Two angular-contact bearings at the nose of a router spindle are clamped on the shaft from behind by a nut, which is yours to design. Take the rear face of the bearing pair as datum and measure rearward.

The shaft has an M50×1.5 thread from 2 to 14 mm. The bearing's inner ring is 57.3 mm across at its face; the cage and outer ring beyond that stand still or turn slower and must not be touched. Once the nut is tight, a fixed housing with a 66 mm bore goes over it, so a spanner can reach it from the side only before that.

The nut turns with the shaft at up to 30,000 rpm. When a tool is released at standstill, the shaft is pushed forward with up to 7.35 kN, and the nut passes this to the bearings. 300 spindles a year, one nut in each.

A nut whose face is not square to its thread bends the shaft and makes the nose run out. Thread and face are therefore cut in one setting, in 42CrMo4, and the face is then ground with the nut held by its thread on an arbor, so that it stays square.

It is 14 mm long, of which 12 mm grip the shaft's thread, eight turns. Half of that cylinder in shear sees 7,350 / (0.5 × π × 50 × 12) = 8 MPa, so the release force is no strain on it. Nothing in the nut's shape stops it from working loose, so its thread is locked to the shaft's with anaerobic compound.

The outside is 64 mm, 1 mm clear of the housing all round. That would also cover the bearing's cage, so the last 1 mm steps down to 57 mm and touches only the inner ring.

Four holes in the rim, 5 mm across and 4 mm deep, take a pin spanner from the side. They are evenly spaced, which keeps the nut in balance, and leave 3 mm of metal above the thread.

The part in build123d (millimetres):

```python
"""Bearing nut. Its axis is Y, counted forward from its rear face; the brief's datum, where it meets the bearings, is at y = 14."""

from math import cos, radians, sin
from typing import NamedTuple
from build123d import *

class Holes(NamedTuple):
    """Like holes, drilled into a face that looks toward `out`."""
    name: str
    out: tuple
    mouths: list
    d: float
    depth: float
    thread: tuple = None  # diameter, pitch, depth
    seat: tuple = None  # counterbore: diameter, depth
    sink: float = None  # diameter of a 90 degree countersink
    fit: bool = False  # reamed


def polar(r, *angles):
    return [(r * cos(radians(a)), r * sin(radians(a))) for a in angles]


def circle(r, count, start=0):
    return polar(r, *(start + k * 360 / count for k in range(count)))


def radial(hole, d, y, count):
    """Holes round a rim of diameter d; `hole` gives one from its way out and its mouths."""
    return [hole((x, 0, z), [(x * d / 2, y, z * d / 2)]) for x, z in circle(1, count, 180 / count)]


FRONT_BEARING = (50, 72, 12)  # ISO 15 size 71910, fed with oil-air: dm x n is 1.83 million at 30,000 rpm
FRONT_THREAD = (FRONT_BEARING[0], 1.5)
NUT_L = 14
ABUTMENT_D = 57
NUT_D = 64
NUT_OUT = [(NUT_D, 0), (NUT_D, NUT_L - 1), (ABUTMENT_D, NUT_L - 1), (ABUTMENT_D, NUT_L)]
NUT_HOLES = radial(lambda *place: Holes("pin spanner", *place, 5, 4), NUT_D, (NUT_L - 1) / 2, 4)


def turn(outside, bore, mode=Mode.ADD):
    if not isinstance(bore, list):
        bore = [(bore, outside[0][1]), (bore, outside[-1][1])]
    with BuildSketch() as section:
        Polygon(*[(d / 2, y) for d, y in outside + bore[::-1]], align=None)
    revolve(section.sketch, Axis.Y, mode=mode)


def groove(*grooves):
    for g in grooves:
        turn([(g.root, g.y), (g.root, g.y + g.width)], g.mouth, Mode.SUBTRACT)


def drill(*groups):
    for h in groups:
        with Locations(*[Plane(mouth, z_dir=h.out) for mouth in h.mouths]):
            for d, *_, depth in filter(None, [(h.d, h.depth), h.thread, h.seat]):
                Cylinder(d / 2, depth, align=(Align.CENTER, Align.CENTER, Align.MAX), mode=Mode.SUBTRACT)
            if h.sink:
                Cone(0, h.sink / 2, h.sink / 2, align=(Align.CENTER, Align.CENTER, Align.MAX), mode=Mode.SUBTRACT)


outside = NUT_OUT
bore = FRONT_THREAD[0]
grooves = ()
holes = NUT_HOLES

with BuildPart() as piece:
    turn(outside, bore)
    groove(*grooves)
    drill(*holes)

result = piece.part
```
